Ahead of each polished knuckle dome on a prosthetic hand there is an open gap. Fill it with a dark, rounded nose, so that the joint looks finished and catches less dirt. It stays with the knuckle while the finger turns 90° round it.

From the knuckle pivot, x to the fingertip and y to the back:
- the dome is a sphere of radius 5.8 centred at (0.9, 2.7);
- the pivot hub has radius 3.6;
- a link 1.52 thick lies in the middle plane, in a slot 2 wide in the dome. It starts at (3.2, 3.8), runs forward and swings down with the finger;
- the finger's fork is 11.4 wide, and its floor sweeps past 10.05 from the pivot at pivot level, 10.4 at 2 above it, and 9.9 below it. With the finger straight, it also closes the gap from below, at y = −2.8.

No working load, only knocks; outdoor use with sweat. We need 600 a year.

Anything that stays still inside a turning fork must keep clear of all that the fork's floor sweeps about the pivot. The outside is a sphere of radius 5 centred at (4.9, 1), which reaches 10.0 mm from the pivot, 2 mm above its level, where the floor is at 10.4. The part of the floor at 9.9 lies below pivot level, where the nose reaches only 9.4, and moves further down as the finger bends. The narrowest gap, with the finger straight, is 0.23 mm; powder printing holds about 0.2, which leaves 0.03 for the fork's own error. So turn each finger through its 90° before its pivot is locked, and sand the front of a nose that rubs.

The back is hollowed to radius 5.85, 0.05 mm over the dome. That leaves a film for adhesive and lets the dome centre the piece, which can still turn on it: 1.5° to the side takes up the link's gap. While the adhesive sets, a 0.2 mm shim on each side of the link, pushed on into the dome's slot, keeps the nose straight, and a stop 2.2 below the pivot keeps its flat level. It is cut off at x = 3.8, clear of the hub, and flat underneath at y = −2.2.

A slot 2 mm wide, open below and forward, lets the link swing with 0.24 mm on each side. Its roof slopes down toward the front, so the top of the nose stays joined.

Nothing loads it, and the shape is tiny and hollow with a slot. Powder-printed PA12, in black, makes it without a tool.

CAD program (FreeCAD, mm):

```python
"""Knuckle cap."""

import FreeCAD as App
import Part
from FreeCAD import Vector

KNUCKLE_R = 3.6
KNUCKLE_SLOT = 2
DOME_R = 5.8
DOME_Y = 2.7
DOME_FRONT = 0.9
CAP_R, CAP_AT, CAP_FLOOR = 5, Vector(4.9, 1, 0), -2.2

dome_at = Vector(DOME_FRONT, DOME_Y, 0)
cap = Part.makeSphere(CAP_R, CAP_AT).rotated(CAP_AT, Vector(0, 0, 1), 180)
dome = Part.makeSphere(DOME_R + 0.05, dome_at).rotated(dome_at, Vector(0, 0, 1), 180)
cap = cap.cut(dome)

x_min = KNUCKLE_R + 0.2
cap = cap.common(Part.makeBox(12 - x_min, 8 - CAP_FLOOR, 12, Vector(x_min, CAP_FLOOR, -6)))

z = -KNUCKLE_SLOT / 2
slot = Part.Face(Part.makePolygon([
    Vector(0, -4, z),
    Vector(12, -4, z),
    Vector(12, 0.4, z),
    Vector(0, 8.6, z),
    Vector(0, -4, z),
])).extrude(Vector(0, 0, KNUCKLE_SLOT))
cap = cap.cut(slot)  # the coupling link swings here

result = cap.removeSplitter()
Part.show(result)
```
